A drone's battery, 76 x 208 mm and 1.42 kg, lies on this floor, held by two 20 mm straps at y = -68 and 70. A 3 mm foam pad, 36 x 150 mm, is glued to the floor under it, centred at (0, 20), and keeps it off the screw heads. The battery's centre is at (0, 24), with y to the rear. The floor hangs on eight M3 posts at x = ±44, y = -100, -33, 33 and 95; the landing gear is bolted up through it into the four middle ones. Below it, four hangers for a 2.27 kg payload take M3 screws at x = ±22.5 and ±37.5, y = -112 and -52, put in from above with heads 1.65 mm high. A small camera's bracket takes two more at (0, -147) and (0, -137), and the camera's cable comes up at (0, -110). A front wall stands on the floor at y = -125, on two 10 mm tabs at x = ±16. Allow for twice the weight in a landing. 300 are needed a year.

Battery and payload weigh 36 N, so a landing puts about 72 N on the tray, spread over eight posts. That is little for 1.5 mm 7075 sheet, so the work lies in saving mass.

The plate is 100 mm wide, which leaves 6 mm outside the posts' centres. A tongue 28 mm wide runs forward to carry the camera, so the full width needn't. Slots under the battery take out metal and leave crossbars and a rim that joins the posts.

The strap slots are 4 x 23 mm and centred 38.6 mm from the middle, right at the battery's sides, so the straps pull straight down. The camera cable's hole is 12 mm, for a rubber grommet. The wall's slots are 1.7 wide with round ends, so that the router cuts them and a 1.5 mm tab drops in.

The part in build123d (millimetres):

```python
"""Tray."""

from build123d import *

CLEAR = {2: 2.2, 2.5: 2.7, 3: 3.2, 4: 4.3}
RUBBER_GROMMET_HOLE = 12  # hole in the panel
SHEET = 1.5
CORNER_R = 1.5
BAY_X = 44
BAY_END_Y = (-100, 95)
BAY_GEAR_Y = (-33, 33)
TRAY_OUTLINE = [(14, -153, 3), (14, -142, 3), (50, -142, 3), (50, 112, 6)]
TRAY_SLOTS = [(28, 0, 16, 50), (28, 45, 16, 20), (28, 96, 16, 18), (0, 0, 22, 50), (0, 72, 22, 64), (0, -67, 34, 58)]
WALL_Y = -125
TAB_X = 16
TAB_W = 10
TAB_PLAY = 0.2
BATTERY_SIZE = (76, 208, 41.5)
STRAP_Y, STRAP_W, STRAP_T = (-68, 70), 20, 1.2
CAMERA_Y = -142
BRACKET_SCREW_Y = 5
RAIL_X = 30
HANGER_Y = (-112, -52)
HANGER_SCREW_X = 7.5
CAMERA_HOLE_Y = -110


def both(points):
    """The points and their mirror images in x, each once."""
    return [(s * x, *rest) for x, *rest in points for s in ((1, -1) if x else (1,))]


def whole(half, about="y"):
    """A closed outline from one half."""
    return [*half, *[((-x, y, r) if about == "y" else (x, -y, r)) for x, y, r in reversed(half)]]


BAY_POSTS = both([(BAY_X, y) for y in (*BAY_END_Y, *BAY_GEAR_Y)])
HANGER_SCREWS = both([(RAIL_X + s * HANGER_SCREW_X, y) for y in HANGER_Y for s in (1, -1)])
BRACKET_SCREWS = [(0, CAMERA_Y + s * BRACKET_SCREW_Y) for s in (1, -1)]


def rounded(corners):
    """A sketch through corners (x, y, radius)."""
    with BuildSketch() as shape:
        Polygon(*[c[:2] for c in corners], align=None)
        for x, y, radius in corners:
            if radius:
                fillet(shape.vertices().sort_by_distance((x, y, 0))[0], radius)
    face = shape.sketch.face()
    return face if face.normal_at().Z > 0 else -face


def cut_holes(points, d):
    with Locations(*points):
        Circle(d / 2, mode=Mode.SUBTRACT)


def cut_slots(slots):
    for x, y, width, length in slots:
        with Locations((x, y)):
            RectangleRounded(width, length, CORNER_R, mode=Mode.SUBTRACT)


def cut_tab_slots():
    with Locations(*both([(TAB_X, WALL_Y)])):
        SlotCenterToCenter(TAB_W + TAB_PLAY, SHEET + TAB_PLAY, mode=Mode.SUBTRACT)


with BuildPart() as plate:
    with BuildSketch():
        add(rounded(whole(TRAY_OUTLINE)))
        cut_slots(both(TRAY_SLOTS))
        cut_slots(both([((BATTERY_SIZE[0] + STRAP_T) / 2, y, 4, STRAP_W + 3) for y in STRAP_Y]))
        cut_tab_slots()
        cut_holes([*BAY_POSTS, *HANGER_SCREWS, *BRACKET_SCREWS], CLEAR[3])
        cut_holes([(0, CAMERA_HOLE_Y)], RUBBER_GROMMET_HOLE)
    extrude(amount=SHEET)

result = plate.part
```
